Needed: the upper front cover of one switch pole, with a view of its contact indicator. It hides the joints of a housing made in three slices. Depths are measured forwards from the rail's face, heights from the rail's centre.

- Pole pitch 35.6 mm; equal covers sit on both sides.
- The housing core beneath is bowed. Its front is at depth 55.7 and its top at height 21.4.
- The board's window ends at height 23.
- A 1.5 mm shoulder wall, depths 42.5 to 44, starts at height 22.7. The side shells close last; behind the shoulder's face their side walls stand 32.6 mm apart.
- The frame offers a 1.4 mm slot at height 11.
- The handle's drum, 7 mm radius, turns at depth 52.3, height 0.
- The indicator lies 11.2 mm left of the pole's middle at height 14.5, and moves 4.6 mm between its states.
- No fasteners or visible joints. 200,000 a year.

One piece spans the full pole, 35.4 mm wide at its base, so no joint of the slices shows in front. It is injection moulded in flame-retardant polycarbonate, with a 1.2 mm front and a 1 mm skirt that follow the bowed core.

A flange behind the shoulder wall holds it without fasteners: the shells close round it and it can't come forwards. A 1 mm rib enters the frame's slot and steadies the free edge.

That edge ends 6.4 mm from the centre, which clears the drum, and is bevelled towards the grip. The window is 3.8 × 2.2 mm. Its height is under half the indicator's 4.6 mm movement, so each state can fill it. A 0.5 mm bevel widens the view from above and below.

CAD program (FreeCAD, mm):

```python
"""Upper cap. y = 0 is the rail's face, and depths forwards of it are negative y."""

from math import radians, tan

import FreeCAD as App
import Part
from FreeCAD import Vector

MODULE = 17.8
WALL = 1.5
PARTITION = 1.8
DRAFT = 0.6
FIT = 0.12
SLOPE = tan(radians(DRAFT))
HALF_H = 41
SHOULDER, NOSE_FRONT, NOSE_SAG, NOSE_H = -44, -57, 1, 22.5  # DIN 43880 nose, 45 high
AXIS_Y = -52.3
CAP_T, SKIRT_T, CAP_R, CAP_EDGE, CAP_TAIL, CAP_RIB_Z = 1.2, 1, 1.5, 6.4, -41.3, 11
WINDOW_X, WINDOW_Z, WINDOW_W, WINDOW_H, WINDOW_BEVEL = -11.2, 14.5, 3.8, 2.2, 0.5


def block(half, y0, y1, z0, z1):
    """A box between its limits in y and z, reaching half to each side of x = 0."""
    return Part.makeBox(2 * half, y1 - y0, z1 - z0, Vector(-half, y0, z0))


def nose(front=0, top=0):
    """The nose with its bowed side view, set in from its front and its top."""
    edge = NOSE_FRONT + NOSE_SAG + front
    z0, z1 = (NOSE_H - top + (y - SHOULDER) * SLOPE for y in (edge, CAP_TAIL))
    x = -MODULE
    bow = Part.Arc(Vector(x, edge, z0), Vector(x, NOSE_FRONT + front, 0), Vector(x, edge, -z0)).toShape()
    sides = Part.makePolygon([Vector(x, edge, -z0), Vector(x, CAP_TAIL, -z1),
                              Vector(x, CAP_TAIL, z1), Vector(x, edge, z0)])
    view = Part.Face(Part.Wire([bow] + sides.Edges))
    return view.extrude(Vector(2 * MODULE, 0, 0))


def cap():
    """Front plate and skirt. A flange hooks behind the shoulder, and a rib enters the frame."""
    body = nose()
    corners = [e for e in body.Edges if abs(e.CenterOfMass.y - (NOSE_FRONT + NOSE_SAG)) < 0.01]
    body = body.makeFillet(CAP_R, corners)
    body = body.cut(nose(CAP_T, SKIRT_T))

    section = [(NOSE_FRONT - 1, 10), (NOSE_FRONT + 0.8, CAP_EDGE), (0, CAP_EDGE), (0, HALF_H),
               (NOSE_FRONT - 1, HALF_H), (NOSE_FRONT - 1, 10)]
    upper_half = Part.Face(Part.makePolygon([Vector(-MODULE, y, z) for y, z in section]))
    body = body.common(upper_half.extrude(Vector(2 * MODULE, 0, 0)))
    body = body.fuse(block(MODULE, SHOULDER + WALL + 0.1, CAP_TAIL, NOSE_H - 0.5, NOSE_H + WALL))
    body = body.removeSplitter()

    edge = MODULE - FIT
    right = [(edge - (SHOULDER - NOSE_FRONT) * SLOPE, NOSE_FRONT), (edge, SHOULDER - FIT),
             (edge - WALL, SHOULDER - FIT), (edge - WALL, 0)]
    left = [(-x, y) for x, y in reversed(right)]
    plan = Part.Face(Part.makePolygon([Vector(x, y, 0) for x, y in right + left + right[:1]]))
    body = body.common(plan.extrude(Vector(0, 0, HALF_H)))

    rib = block(PARTITION, NOSE_FRONT + 1, AXIS_Y - 1, CAP_RIB_Z - 0.5, CAP_RIB_Z + 0.5)
    return body.fuse(rib).removeSplitter()


window = Part.makeBox(WINDOW_W, 4 * CAP_T, WINDOW_H,
                      Vector(WINDOW_X - WINDOW_W / 2, NOSE_FRONT - 2 * CAP_T, WINDOW_Z - WINDOW_H / 2))
upper = cap().cut(window)

# The window's four edges on the front of the plate
rim = [e for e in upper.Edges
       if abs(e.CenterOfMass.x - WINDOW_X) < WINDOW_W / 2 + 0.01
       and abs(e.CenterOfMass.z - WINDOW_Z) < WINDOW_H / 2 + 0.01
       and e.CenterOfMass.y < NOSE_FRONT + CAP_T / 2]
upper = upper.makeChamfer(WINDOW_BEVEL, rim)

result = upper
Part.show(result)
```
